Upper housing of a hydraulic self-centring vise, guiding its jaws and the wedge that pulls them. Datum: centre of the underside, X along the jaws, Z up.

- Cylinder below: collar 75.96 diameter × 5.8, O-ring 76 × 2 round it; M8 screws on 78 × 66; 6 mm dowel at (54, 24), 6 proud.
- Piston stops at Z 6. Its 25 mm rod rises through a standard seal and wiper.
- Wedge: 25 thick, 103.985 over its legs, which bear from Z 3.4 to 29.4 with up to 17 kN sideways. Lowered, its underside is at Z 22.4, falling to 14.4 beside the legs.
- Jaw feet: 49.96 × 13.96, underside at Z 29.5.
- Guide plates on top: M8 at Y ±32, X ±14.25, ±42.75, ±74; 6 mm pins at (±31, ±36).
- Table bolts: M8 on 114 × 84.
- Two G1/8 oil hoses, 60 bar; passages below at (±25, −41), air at (−52, −25); their O-ring seats, 12.8 diameter in the cylinder's top, are centred on (±25, −41) and (−52, −23.5).
- Coolant and chips; what falls through beyond X ±43 drains away below. 300 a year.

Jaws and wedge both slide here under load, so the body is milled from 16MnCr5, case-hardened along the channel and the wedge's ways, and ground. The threads are kept soft.

The channel is 50 × 14 mm, which leaves the feet 0.04 mm of play. Each way is the outer wall of a window cut right through the floor, so a wheel can pass along it; the two stand 104 mm apart. The windows also let coolant out.

The rod comes up through a bridge at Z 18.5, tall enough for seal and wiper one above the other and 3.9 below the lowered wedge. The wells on either side lie 7 mm deeper, so dirt collects away from the wiper.

Outside, the body steps in from 102 to 88 mm wide above an 18 mm ledge, which holds the hose ports. Four 15 mm flutes take the heads of the table bolts. The dowel's slot points at the centre, so the collar alone centres the joint.

The part in CadQuery (millimetres):

```python
"""Body."""

import math
import cadquery as cq

WIDTH = 102
EDGE = 0.5  # broken edges and lead-ins
PLAY = 0.04  # of the ground fits
POINT = 140  # carbide drills
CORE = {5: 4.2, 6: 5, 8: 6.8, 10: 8.5, 12: 10.2}
ROOT_R = 0.5  # inside corners of hardened pieces
SEAL_DEPTH, SEAL_GROOVE_W = 3.75, 3.2  # housings of piston seal and rod seal, ISO 7425
M8_CLEAR = 9
DOWEL_D, DOWEL_L = 6, 12  # ISO 2338 m6, pushed into H7 holes and captive there
LEAD_ANGLE = 30
COLLAR_D = 76
TIE_X = 78
TIE_Y = 66
TIE_THREAD = 14
TIE_DRILL = 17
CLOCK_AT = (54, 24)
CLOCK_SLOT_DEPTH, CLOCK_FLOAT = 6.5, 0.5  # its slot in the body points at the bore, so that the collar alone centres
PORT_X, PORT_Z = 25, 9
PORT_D = 9.73
PORT_CORE = 8.8
PORT_THREAD = 9
PORT_DRILL = 13
WAY_D = 4
FEED_Y, RISER_Y, CLOSE_Y = -41, -40, -20  # the risers meet the ports behind their threads
FEEDS = [(-PORT_X, FEED_Y), (PORT_X, FEED_Y)]  # closing, opening
RISERS = [(-PORT_X, RISER_Y), (PORT_X, RISER_Y), (-PORT_X, CLOSE_Y)]
AIR_X, AIR_UP_Y, AIR_GROOVE_W, AIR_GROOVE_DEPTH = -52, -22, 5, 2
BODY_L, BODY_H, BODY_CORNER = 174, 43.5, 15
LEDGE_H, UPPER_W = 18, 88
LEDGE_BREAK, LEDGE_ASIDE, LEDGE_RUNOUT = 1.2, 1.5, 3  # the broken corner of a ledge is part of a vee that runs beside it
LEDGE_VEE = LEDGE_BREAK + LEDGE_ASIDE
UPPER_CORNER = BODY_CORNER - (WIDTH - UPPER_W) / 2
BEVEL_H, BEVEL_ANGLE = 8, 30
BEVEL_L = BEVEL_H / math.tan(math.radians(BEVEL_ANGLE))
CHANNEL_W, CHANNEL_H = 50, 14
CHANNEL_Z = BODY_H - CHANNEL_H
RELIEF_H, RELIEF_DEPTH = 1.5, 0.5  # run-out for the wheel at the foot of the channel's walls
FLUTE_X, FLUTE_Y, FLUTE_D, FLUTE_BREAK = 114, 84, 15, 1.5
FLUTE_SEAT = 7  # for the heads of the user's four M8 mounting bolts
GUIDE_L = 104  # between the two ground ways that centre the wedge and take its side load
WINDOW_L, WINDOW_W = 9, 33  # each way is the outer wall of a window right through the floor
WINDOW_X = (GUIDE_L - WINDOW_L) / 2
POCKET_L, POCKET_W, POCKET_R = 100, 25.3, 5.5  # room for the wedge
BRIDGE_L, BRIDGE_Z, WELL_Z = 38, 18.5, 11.5  # the rod comes up through a bridge between two wells, which empty through the windows
RECESS_H = 6
GLAND_D = 79.1
GLAND_H = 2.8
GLAND_LEAD = 1
ROD_D, ROD_BORE, ROD_ROOM_D = 25, 25.4, 30  # only seal and wiper touch the rod
ROD_GROOVE_D, ROD_GROOVE_Z = ROD_D + 2 * SEAL_DEPTH, 8
WIPER_D = 31
WIPER_W = 4
WIPER_MOUTH = 27.5
WIPER_Z = 13
PLATE_PITCH = 28.5
PLATE_END_X = 74
PLATE_SCREW_Y = 32
PLATE_THREAD, PLATE_DRILL = 17, 20
PLATE_SCREW_XS = [-PLATE_END_X, *[(k - 1.5) * PLATE_PITCH for k in range(4)], PLATE_END_X]
PIN_X, PIN_Y, PIN_PROUD = 31, 36, 3  # a plate slides in under the jaw heads against two pins


def four(pitch_x, pitch_y):
    return [(sx * pitch_x / 2, sy * pitch_y / 2) for sx, sy in ((-1, -1), (1, -1), (1, 1), (-1, 1))]


def underside(tool, points):
    """Holes that are drilled upward."""
    return level(tool.rotate((0, 0, 0), (1, 0, 0), 180), points, 0)


def level(tool, points, z):
    return (
        cq.Workplane("XY", origin=(0, 0, z))
        .pushPoints(points)
        .eachpoint(lambda loc: tool.val().moved(loc), True)
    )


def turned(*profile):
    """A solid of revolution about Z from (radius, z) corners."""
    return cq.Workplane("XZ").polyline(profile).close().revolve(360, (0, 0, 0), (0, 1, 0))


def drilled(d, depth, wide=None, wide_depth=0, point=POINT):
    """A drilled hole down from z = 0 with its point; its mouth may be wider (a thread, a reamed seat)."""
    mouth = [(wide / 2, 0), (wide / 2, -wide_depth), (d / 2, -wide_depth)] if wide else [(d / 2, 0)]
    return turned((0, 0), *mouth, (d / 2, -depth), (0, -depth - d / 2 / math.tan(math.radians(point / 2))))


def tapped(size, thread, depth):
    return drilled(CORE[size], depth, size, thread)


def reamed(d, seat, depth):
    return drilled(d - 0.2, depth, d, seat)


def pocket(outline, depth):
    """A milled pocket down from the channel's floor, with a radius round its own floor."""
    return (
        cq.Workplane("XY")
        .placeSketch(outline)
        .extrude(-depth)
        .faces("<Z")
        .edges()
        .fillet(ROOT_R)
        .translate((0, 0, CHANNEL_Z))
    )


def octagon(length, width, corner_x, corner_y):
    x, y = length / 2, width / 2
    half = [(x - corner_x, -y), (x, corner_y - y), (x, y - corner_y), (x - corner_x, y)]
    return half + [(-a, -b) for a, b in half]


def upper():
    """The body above its ledges, with the four flutes; the guide plates follow it."""
    return (
        cq.Workplane("XY")
        .polyline(octagon(BODY_L, UPPER_W, UPPER_CORNER, UPPER_CORNER))
        .close()
        .extrude(BODY_H)
        .pushPoints(four(FLUTE_X, FLUTE_Y))
        .circle(FLUTE_D / 2)
        .cutThruAll()
        .edges("|Z")
        .filter(
            lambda e: abs(abs(e.Center().x) - FLUTE_X / 2) < FLUTE_D / 2
            and abs(abs(e.Center().y) - UPPER_W / 2) < 1e-4
        )
        .fillet(FLUTE_BREAK)
    )


def wedge_room():
    return cq.Sketch().rect(POCKET_L, POCKET_W).vertices().fillet(POCKET_R)


def wells():
    return (
        cq.Sketch()
        .rarray((POCKET_L + BRIDGE_L) / 2, 1, 2, 1)
        .rect((POCKET_L - BRIDGE_L) / 2, POCKET_W)
        .reset()
        .vertices()
        .fillet(POCKET_R)
    )


def slot(center, point, width):
    """Outline of a slot about its center, with one end rounded about the point."""
    dx, dy = point[0] - center[0], point[1] - center[1]
    length = 2 * math.hypot(dx, dy) + width
    return cq.Workplane("XY").pushPoints([center]).slot2D(length, width, math.degrees(math.atan2(dy, dx)))


def ledge_break_line(sx, sy):
    """Start and end of the vee on one corner of a ledge; it runs out short of the wall."""
    start = cq.Vector(sx * (BODY_L / 2 - BODY_CORNER), sy * WIDTH / 2, LEDGE_H)
    wall = cq.Vector(sx * (BODY_L / 2 - UPPER_CORNER), sy * UPPER_W / 2, LEDGE_H)
    shift = cq.Vector(sx, sy, 0).normalized() * LEDGE_ASIDE - (wall - start).normalized() * LEDGE_RUNOUT
    return start + shift, wall + shift


AIR_GROOVE_END = (-WINDOW_X, (WINDOW_L - WINDOW_W) / 2)
PIN_DEPTH = DOWEL_L - PIN_PROUD
PLATE_HOLES = [(x, side * PLATE_SCREW_Y) for side in (-1, 1) for x in PLATE_SCREW_XS]

body = (
    cq.Workplane("XY")
    .polyline(octagon(BODY_L, WIDTH, BODY_CORNER, BODY_CORNER))
    .close()
    .extrude(LEDGE_H)
    .union(upper())
)
body = body.faces(">Z").edges().chamfer(EDGE)
body = body.faces("<Z").edges("|X").chamfer(EDGE)

bevel = (
    cq.Workplane("XZ")
    .polyline([(BODY_L / 2 - BEVEL_L, 0), (BODY_L / 2, 0), (BODY_L / 2, BEVEL_H)])
    .close()
    .extrude(WIDTH, both=True)
)
body = body.cut(bevel).cut(bevel.mirror("YZ"))

for sx, sy in four(2, 2):
    start, end = ledge_break_line(sx, sy)
    vee = (
        cq.Workplane(cq.Plane(start, (0, 0, 1), end - start))
        .polyline([(0, -LEDGE_VEE), (0, LEDGE_VEE), (-LEDGE_VEE, 0)])
        .close()
        .extrude((end - start).Length)
    )
    vee_end = turned((0, 0), (LEDGE_VEE, 0), (0, -LEDGE_VEE)).translate(end)
    body = body.cut(vee).cut(vee_end)

# jaw channel, the wedge's ways and room, and the purge air's groove
floor = cq.Workplane("XY", origin=(0, 0, CHANNEL_Z))
body = body.cut(floor.box(BODY_L, CHANNEL_W, CHANNEL_H, centered=(True, True, False)))
body = body.cut(floor.box(BODY_L, CHANNEL_W + 2 * RELIEF_DEPTH, RELIEF_H, centered=(True, True, False)))
windows = (
    cq.Workplane("XY")
    .pushPoints([(-WINDOW_X, 0), (WINDOW_X, 0)])
    .slot2D(WINDOW_W, WINDOW_L, 90)
    .extrude(CHANNEL_Z)
)
body = body.cut(windows)
body = body.edges(
    cq.selectors.BoxSelector(
        (-GUIDE_L / 2 - 1, -WINDOW_W / 2 - 1, CHANNEL_Z - 0.1),
        (GUIDE_L / 2 + 1, WINDOW_W / 2 + 1, CHANNEL_Z + 0.1),
        boundingbox=True,
    )
).chamfer(EDGE)
body = body.cut(pocket(wedge_room(), CHANNEL_Z - BRIDGE_Z))
body = body.cut(pocket(wells(), CHANNEL_Z - WELL_Z))
body = body.cut(pocket(cq.Sketch().circle(ROD_ROOM_D / 2), CHANNEL_Z - BRIDGE_Z))
air_middle = ((AIR_X + AIR_GROOVE_END[0]) / 2, (AIR_UP_Y + AIR_GROOVE_END[1]) / 2)
air_groove = slot(air_middle, AIR_GROOVE_END, AIR_GROOVE_W).extrude(-AIR_GROOVE_DEPTH)
body = body.cut(air_groove.translate((0, 0, CHANNEL_Z)))

# gland, recess for the collar, rod bore, and the grooves of seal and wiper
rod, mouth_r = ROD_BORE / 2, GLAND_D / 2 + GLAND_LEAD * math.tan(math.radians(LEAD_ANGLE))
seal_top, wiper_top = ROD_GROOVE_Z + SEAL_GROOVE_W, WIPER_Z + WIPER_W
body = body.cut(
    turned(
        (0, 0), (mouth_r, 0), (GLAND_D / 2, GLAND_LEAD), (GLAND_D / 2, GLAND_H), (COLLAR_D / 2, GLAND_H), (COLLAR_D / 2, RECESS_H),
        (rod + EDGE, RECESS_H), (rod, RECESS_H + EDGE), (rod, ROD_GROOVE_Z), (ROD_GROOVE_D / 2, ROD_GROOVE_Z),
        (ROD_GROOVE_D / 2, seal_top), (rod, seal_top), (rod, WIPER_Z), (WIPER_D / 2, WIPER_Z), (WIPER_D / 2, wiper_top),
        (WIPER_MOUTH / 2, wiper_top), (WIPER_MOUTH / 2, BRIDGE_Z), (0, BRIDGE_Z),
    )
)

# mounting holes, screws and dowels
body = (
    body.copyWorkplane(cq.Workplane("XY", origin=(0, 0, LEDGE_H)))
    .pushPoints(four(FLUTE_X, FLUTE_Y))
    .cboreHole(M8_CLEAR, FLUTE_D, LEDGE_H - FLUTE_SEAT, LEDGE_H)
)
body = body.cut(level(tapped(8, PLATE_THREAD, PLATE_DRILL), PLATE_HOLES, BODY_H))
body = body.cut(level(reamed(DOWEL_D, PIN_DEPTH, PIN_DEPTH + 1), four(2 * PIN_X, 2 * PIN_Y), BODY_H))
body = body.cut(underside(tapped(8, TIE_THREAD, TIE_DRILL), four(TIE_X, TIE_Y)))
clock_reach = 1 + CLOCK_FLOAT / math.hypot(*CLOCK_AT)
clock_end = (CLOCK_AT[0] * clock_reach, CLOCK_AT[1] * clock_reach)
body = body.cut(slot(CLOCK_AT, clock_end, DOWEL_D + PLAY).extrude(CLOCK_SLOT_DEPTH))

# ports and passages
port = drilled(PORT_CORE, PORT_DRILL, PORT_D, PORT_THREAD).rotate((0, 0, 0), (1, 0, 0), 90)
for x, _ in FEEDS:
    body = body.cut(port.translate((x, -WIDTH / 2, PORT_Z)))
way = drilled(WAY_D, WIDTH / 2 + CLOSE_Y + WAY_D / 2 + 1).rotate((0, 0, 0), (1, 0, 0), 90)
body = body.cut(way.translate((-PORT_X, -WIDTH / 2, PORT_Z)))
body = body.cut(underside(drilled(WAY_D, PORT_Z), RISERS))
body = body.cut(cq.Workplane("XY", origin=(AIR_X, AIR_UP_Y, 0)).circle(WAY_D / 2).extrude(CHANNEL_Z))

result = body
```
